- Links shoulder and elbow of a toy robot's left arm. The arm only follows the handlebar; the load is a child snapping it together.
- Datum: shoulder axis; distances outward are from the robot's mid-plane.
- Shoulder bush: 9.5 mm across, from 26.4 to 31 mm out. A lobe of 5.8 mm radius covers 130 degrees of it, centred 8 degrees above straight back. Opposite is a slot 3.2 mm wide at its mouth and 2.7 mm at its end, open toward the robot, 28.3 mm out at its end and cut in to 3.4 mm radius. Behind the bush, from 23.7 to 26.4 mm out, stands its rim of 6.2 mm radius. The arm must not turn or slide on the bush.
- Elbow: 18.7 mm forward, 7.6 mm down. The forearm's round end, radius 4.3 mm, lies 21.6 to 26.7 mm out and swings. Its 3.4 mm split pin has barbs 0.45 mm high that catch at 29.8 mm.
- The robot's shoulder plate, 23.5 mm out, moves behind the arm.
- 50,000 a year.

The bush already offers a lobe and a slot, so the arm can clip on from the front without another part. I give it an open ring with a 132 degree gap. The mouth is 8.6 mm wide, so it springs 0.9 mm to pass the 9.5 mm bush. The lobe then fills the gap and stops it turning, and a 2.4 mm tooth inside the ring drops into the slot and stops it sliding off. The bush's rim, 0.4 mm behind the ring, stops it sliding inward.

At the elbow a 3.6 mm hole takes the pin, with a 4.9 mm recess for its barbs.

The body between them is ABS, 3.4 mm thick where it passes the forearm. Elsewhere it reaches back to 24.6 mm for a sturdier look, 1.1 mm clear of the shoulder plate. Round the elbow that depth is cut away to 4.9 mm radius, so the forearm swings free. It is cored from behind to a 1.7 mm front, which avoids sink marks there. Within 6.7 mm of the elbow's axis it stays solid, 3.4 mm thick or more, so the front may sink slightly round the pin. Knobs and a pointed rib on the ring are decoration.

The part in build123d (millimetres):

```python
"""Left upper arm."""

import math
from build123d import *

WALL = 1.5
DRAFT = 1
FINE = 0.6  # draft of ribs, bosses and bores
PLAY = 0.2  # across a running or slip fit
TIGHT = 0.08
GAP = 0.1  # between faces that pass each other
LEAD = 0.3  # lead-in chamfer


def lean(height, angle=DRAFT):
    return abs(height) * math.tan(math.radians(angle))


NOD_Z = 36
ELBOW = (-18.7, 28.4)
BUSH_FRONT = 31
BUSH_R = 4.75
BUSH_RIM_R = 6.2
RING_GAP = 132
RING_TURN = 8
TOOTH_R, TOOTH_W, TOOTH_H = 3.8, 2.4, 1.4  # in the ring
UPPER_Y, UPPER_FRONT, UPPER_BACK, UPPER_CORNER, UPPER_BEVEL, UPPER_TAPER, EYE_R = 26.8, 30.2, 24.6, 1.8, 0.6, 10, 3.6
UPPER = [(-20.3, -11.8), (-6.4, -7.3), (-8.8, 2.6), (-15.3, 2), (-16.4, -2.3), (-18.6, -4.6)]  # from the shoulder
UPPER_NECK, KNOB_D, KNOB_R, KNOB_ANGLE = ((-5.2, -1.6), (-8.2, -2.5), 3), 4, 6.9, 98
UPPER_FACET = (2.2, 1)  # along its top edge: down the face, and in from it
POINTER_ANGLE, POINTER_W, POINTER_H, POINTER_Y = 160, 0.9, 0.35, (27.4, 28.8)  # a pointed rib on the ring; where its point begins and ends
ARM_PIN = 3.4
ARM_RECESS = 4.9
ELBOW_CATCH = 29.8
FORE_R = 4.3


def outline(*points):
    """A closed outline in the open sketch, anticlockwise whichever way it is listed."""
    if sum(a[0] * b[1] - a[1] * b[0] for a, b in zip(points, points[1:] + points[:1])) < 0:
        points = points[::-1]
    with BuildLine() as line:
        for last, point, following in zip(points[-1:] + points[:-1], points, points[1:] + points[:1]):
            if len(point) == 3:
                ThreePointArc(last, point[:2], following)
            elif len(last) == 2:
                Line(last, point)
    make_face(line.edges())


def pad(z0, z1, draft=DRAFT, mode=Mode.ADD, on=Plane.XY, sketch=None):
    """Extrudes the last sketch from z0 to z1, narrowing toward z1."""
    prisms = extrude(sketch, abs(z1 - z0), mode=Mode.PRIVATE).solids()
    if draft:
        prisms = [prism.draft(prism.faces().filter_by(Plane.XY, reverse=True), Plane.XY, draft) for prism in prisms]
    add([on.location * Pos(0, 0, z0) * (prism if z1 > z0 else prism.mirror(Plane.XY)) for prism in prisms], mode=mode)


def pocket(z0, z1, draft=DRAFT, on=Plane.XY):
    pad(z0, z1, draft, Mode.SUBTRACT, on)


def turned(*points, arc=(0, 360), mode=Mode.ADD, on=Plane.XY):
    """Revolves an outline of (radius, z) about Z."""
    with BuildSketch(Plane.XZ) as section:
        outline(*points)
    solid = revolve(section.sketch, Axis.Z, arc[1] - arc[0], mode=Mode.PRIVATE)
    add(on.location * Rot(0, 0, arc[0]) * solid, mode=mode)


def peg(d, z0, z1, draft=FINE, lead=0, on=Plane.XY):
    """A round boss of diameter d at its root z0."""
    r, way = d / 2 - lean(z1 - z0, draft), math.copysign(1, z1 - z0)
    turned((0, z0), (d / 2, z0), *([(r, z1 - way * lead), (r - lead, z1)] if lead else [(r, z1)]), (0, z1), on=on)


def bore(d, z0, z1, draft=FINE, lead=0, on=Plane.XY):
    """A hole with its mouth at z0, of diameter d at its end z1."""
    r, way = d / 2 + lean(z1 - z0, draft), math.copysign(1, z1 - z0)
    turned((0, z0), *([(r + lead, z0), (r, z0 + way * lead)] if lead else [(r, z0)]), (d / 2, z1), (0, z1), mode=Mode.SUBTRACT, on=on)


def slab(x, y, z, mode=Mode.ADD):
    with Locations((min(x), min(y), min(z))):
        Box(abs(x[1] - x[0]), abs(y[1] - y[0]), abs(z[1] - z[0]), align=Align.MIN, mode=mode)


def both(half):
    return -half, half


UPPER_ELBOW = (ELBOW[0], ELBOW[1] - NOD_Z)


def snap_eye(z0, catch, z1):
    """A hole for a split pin that enters at z0, with a recess for its barbs."""
    bore(ARM_PIN + PLAY, z0, z1, 0, LEAD)
    bore(ARM_RECESS, z1, catch - GAP, 0)


start, end, width = UPPER_NECK
with BuildPart() as arm:
    with BuildSketch() as plan:
        outline(*UPPER)
        fillet(plan.vertices().filter_by(lambda v: math.dist((v.X, v.Y), UPPER_ELBOW) > 2 * EYE_R + 1), UPPER_CORNER)
    pad(UPPER_Y, UPPER_FRONT)
    chamfer(arm.faces().sort_by(Axis.Z)[-1].edges(), UPPER_BEVEL)
    edge = Vector(UPPER[2]) - Vector(UPPER[3])
    with BuildSketch(Plane((*UPPER[3], UPPER_FRONT), x_dir=edge.rotate(Axis.Z, 90), z_dir=edge)):
        Polygon((-UPPER_FACET[0], 0), (UPPER_FACET[0], -2 * UPPER_FACET[1]), (UPPER_FACET[0], 0))
    extrude(amount=2 * edge.length, both=True, mode=Mode.SUBTRACT)
    # Behind the elbow it is cut back, where the forearm swings past
    with BuildSketch():
        add(plan.sketch)
        with Locations(UPPER_ELBOW):
            Circle(FORE_R + 0.6, mode=Mode.SUBTRACT)
    pad(UPPER_Y, UPPER_BACK, UPPER_TAPER)
    with BuildSketch():
        outline(*UPPER)
        offset(amount=-UPPER_CORNER, kind=Kind.INTERSECTION)
        with Locations(UPPER_ELBOW):
            Circle(FORE_R + 0.6 + UPPER_CORNER, mode=Mode.SUBTRACT)
    pocket(UPPER_BACK, UPPER_FRONT - WALL - 0.2)
    with Locations(UPPER_ELBOW):
        peg(2 * EYE_R, UPPER_Y, UPPER_FRONT + GAP, lead=0.2)
        snap_eye(UPPER_Y, ELBOW_CATCH, UPPER_FRONT + GAP)
    # An open ring with a knob at each end, and a tooth inside, clips on the shoulder
    with BuildSketch():
        SlotCenterPoint(tuple((a + b) / 2 for a, b in zip(start, end)), end, width)
        Circle(BUSH_R + 0.5, mode=Mode.SUBTRACT)
    pad(UPPER_Y, UPPER_FRONT - 0.4)
    grip = BUSH_R - TIGHT / 2
    turned((grip + lean(BUSH_FRONT - UPPER_Y, FINE), UPPER_Y), (BUSH_RIM_R, UPPER_Y), (BUSH_RIM_R - 0.1, BUSH_FRONT - LEAD),
           (BUSH_RIM_R - 0.1 - LEAD, BUSH_FRONT), (grip, BUSH_FRONT),
           arc=(RING_TURN + RING_GAP / 2, RING_TURN + 360 - RING_GAP / 2))
    with Locations(Rot(0, 0, RING_TURN)):
        slab((-BUSH_R - 0.5, -TOOTH_R), both(TOOTH_W / 2), (UPPER_Y, UPPER_Y + TOOTH_H))
    with Locations((0, 0, (UPPER_Y + BUSH_FRONT) / 2)), PolarLocations(0, 2, KNOB_ANGLE):
        peg(KNOB_D, BUSH_R + 0.5, KNOB_R, 0, LEAD, Plane.YZ)
    with BuildSketch():
        half = POINTER_W / 2
        outline((0, POINTER_Y[0]), (half, POINTER_Y[1]), (half, BUSH_FRONT - LEAD), (-half, BUSH_FRONT - LEAD), (-half, POINTER_Y[1]))
    with Locations(Rot(0, 0, POINTER_ANGLE)):
        pad(BUSH_RIM_R - LEAD, BUSH_RIM_R + POINTER_H, 0, on=Plane.YZ)

result = arm.part
```
